Needed: the front wall of a hanging nest box for wrens and tits, 3,000 a year. It holds up the roof and the floor, and birds enter through it.

Datum: middle of its foot, at floor level, seen from outside.

- Roof boards lie on it at 45 degrees each side, from a peak at 240 mm down to 186 at x = ±54. They have holes for 2 mm screws, square to the slope, 19 and 59 mm from the peak on the left and 7 on the right.
- Side walls 6 mm thick butt on its back, centred on x = ±51.
- The floor below has screw holes at x = ±25.
- A perch rod of 5.9 mm sits below the entrance.
- A false door covers x ±20 from 6 to 91 mm up. Its knob screw, 2.5 mm thick, enters 3.5 mm at x = -14, 47 up.
- Entrance 25 to 38 mm across, centre at least 150 up. Fledglings must climb to it.
- Load: 31 N, pulling between roof and floor.
- No points inside; outdoors.

The wall works in tension between roof and floor, so the spruce grain runs upright. The board is 6 mm thick, routed to outline and then bored.

The entrance is 32 mm, which admits tits and stops starlings, and its centre is 185 mm up. That leaves 23 mm of wood between the hole and each roof slope. The perch hole is 6 mm, 148 up, with 18 mm of wood between it and the entrance.

On the inside, eleven grooves 40 mm long, 2 wide and 1.5 deep give fledglings a ladder from 15 to 155 mm up.

Screw pilots are 1.4 mm: 14 deep in the foot and 11 deep in the slopes, all in the middle of the thickness. Eight 0.8 mm holes guide brads into the side walls. The knob's pilot stops at 4 mm, so its screw never shows in the nest.

CAD program (CadQuery, mm):

```python
"""Front gable."""

from math import cos, radians, sin, tan
import cadquery as cq

BOARD = 6
PITCH = 45
BODY_W, PEAK = 108, 240
ENTRANCE_D, ENTRANCE_Z = 32, 185
PERCH_HOLE = 6
PERCH_Z = 148
RUNGS, RUNG_Z, RUNG_PITCH, RUNG_L, RUNG_W, RUNG_DEEP = 11, 15, 14, 40, 2, 1.5  # grooves that fledglings climb by
KNOB_X = -14
KNOB_Z = 41
PILOT = 1.4
ROOF_PILOT = 11
BODY_PILOT = 14
KNOB_PILOT = 1.8
KNOB_DEPTH = 4
BRAD_PILOT = 0.8
BASE_SCREW_X = 25
ROOF_SCREW_S = (25, 65)
STRIP_SCREW_S = 13  # the strip is the narrow roof board right of the ridge, and bears half the hanging load; this and ROOF_SCREW_S count from the ridge down the roof's outer face
WALL_BRAD_Z = 25
WALL_BRAD_PITCH = 43
SLOPE = tan(radians(PITCH))
SHOULDER = PEAK - BODY_W / 2 * SLOPE
COS, SIN = cos(radians(PITCH)), sin(radians(PITCH))
RIGHT_SLOPE = cq.Plane(origin=(0, PEAK, 0), xDir=(COS, -SIN, 0), normal=(SIN, COS, 0))
LEFT_SLOPE = cq.Plane(origin=(0, PEAK, 0), xDir=(COS, SIN, 0), normal=(-SIN, COS, 0))
FOOT_PILOTS = [(i * BASE_SCREW_X, -BOARD / 2) for i in (-1, 1)]
ROOF_PILOTS = [(-(s - BOARD * SLOPE), BOARD / 2) for s in ROOF_SCREW_S]
STRIP_PILOTS = [(STRIP_SCREW_S - BOARD * SLOPE, BOARD / 2)]
GABLE_BRADS = [(i * (BODY_W - BOARD) / 2, WALL_BRAD_Z + k * WALL_BRAD_PITCH) for i in (-1, 1) for k in range(4)]

gable = (
    cq.Workplane("XY")
    .polyline([(-BODY_W / 2, 0), (BODY_W / 2, 0), (BODY_W / 2, SHOULDER), (0, PEAK), (-BODY_W / 2, SHOULDER)])
    .close()
    .extrude(-BOARD)
    .pushPoints(GABLE_BRADS)
    .hole(BRAD_PILOT)
    .pushPoints([(0, ENTRANCE_Z)])
    .hole(ENTRANCE_D)
    .pushPoints([(0, PERCH_Z)])
    .hole(PERCH_HOLE)
    .pushPoints([(KNOB_X, BOARD + KNOB_Z)])
    .hole(KNOB_PILOT, KNOB_DEPTH)
)

# screw pilots in the foot and the two slopes
gable = (
    gable.copyWorkplane(cq.Workplane("XZ"))
    .pushPoints(FOOT_PILOTS)
    .hole(PILOT, BODY_PILOT)
    .copyWorkplane(cq.Workplane(LEFT_SLOPE))
    .pushPoints(ROOF_PILOTS)
    .hole(PILOT, ROOF_PILOT)
    .copyWorkplane(cq.Workplane(RIGHT_SLOPE))
    .pushPoints(STRIP_PILOTS)
    .hole(PILOT, ROOF_PILOT)
)

rungs = (
    cq.Workplane("XY", origin=(0, 0, -BOARD))
    .pushPoints([(0, RUNG_Z + k * RUNG_PITCH) for k in range(RUNGS)])
    .slot2D(RUNG_L, RUNG_W)
    .extrude(RUNG_DEEP)
)

result = gable.cut(rungs)
```
